- Keeps welding current (32 V) from a live steel spring guide out of the ball joint of a torch's shock sensor, while it passes on the spring's force.
- Behind: the guide has a recess Ø27 and 2 mm deep, with a Ø12 hole in its floor. That floor is the datum.
- In front: a hardened washer, 24 mm outside, 10 mm bore and 1 mm thick, on which the ball's heel rocks. The bush must centre it.
- Through the middle runs a live Ø8 tube, which it must clear.
- Nearest fixed piece: 3.5 mm ahead of the datum.
- Force: 340 N at rest, 540 N in a crash, up to about 8 mm off centre.
- One per torch, 1,500 a year.

The part must insulate and bear pressure in very little height. I turn it from phenolic laminate rod, which does both without a mould. It is 2.5 mm thick: a 1 mm pocket for the washer and a 1.5 mm floor that carries the force. Over the guide's ring from Ø12 to Ø24, 540 N is 1.6 MPa on average, low enough to allow for an off-centre push.

The outside is Ø26.9 and the pocket Ø24.1, each with 0.1 mm of play for bonding. The rim between them is 1.4 mm thick. It stands 0.5 mm out of the guide and level with the washer's face, so current has no short way round the edge, and 1 mm stays free to the next piece.

The 10 mm bore clears the live tube by 1 mm all round and covers the edge of the guide's 12 mm hole.

The part in build123d (millimetres):

```python
"""Thrust bush, along X: its front face, on the washer's side, is at x = 0; its back lies on the guide's floor, the datum, at x = 2.5."""

from build123d import *

BOND = 0.1  # play of a soldered or bonded seat
THRUST_BORE, THRUST_D, THRUST_T = 10, 24, 1  # thrust washer AS 1024
THRUST_BUSH_D = 27
THRUST_BUSH_L = 2.5


def half_section(*corners):
    """Half of a round piece about X, through corners (x, diameter); a third number is a chamfer, or a radius if negative."""
    with BuildSketch() as section:
        with BuildLine():
            Polyline(*[(x, d / 2) for x, d, *_ in corners], close=True)
        make_face()
        for x, d, size in (corner for corner in corners if len(corner) == 3):
            vertex = section.vertices().sort_by_distance((x, d / 2, 0))[0]
            if size > 0:
                chamfer(vertex, size)
            else:
                fillet(vertex, -size)
    return section.sketch


# Keeps welding current from the spring guide out of the ball
d, pocket = THRUST_BUSH_D - BOND, THRUST_D + BOND
with BuildPart() as bush:
    revolve(half_section((0, pocket), (0, d), (THRUST_BUSH_L, d, 0.3), (THRUST_BUSH_L, THRUST_BORE), (THRUST_T, THRUST_BORE), (THRUST_T, pocket)), Axis.X)

result = bush.part
```
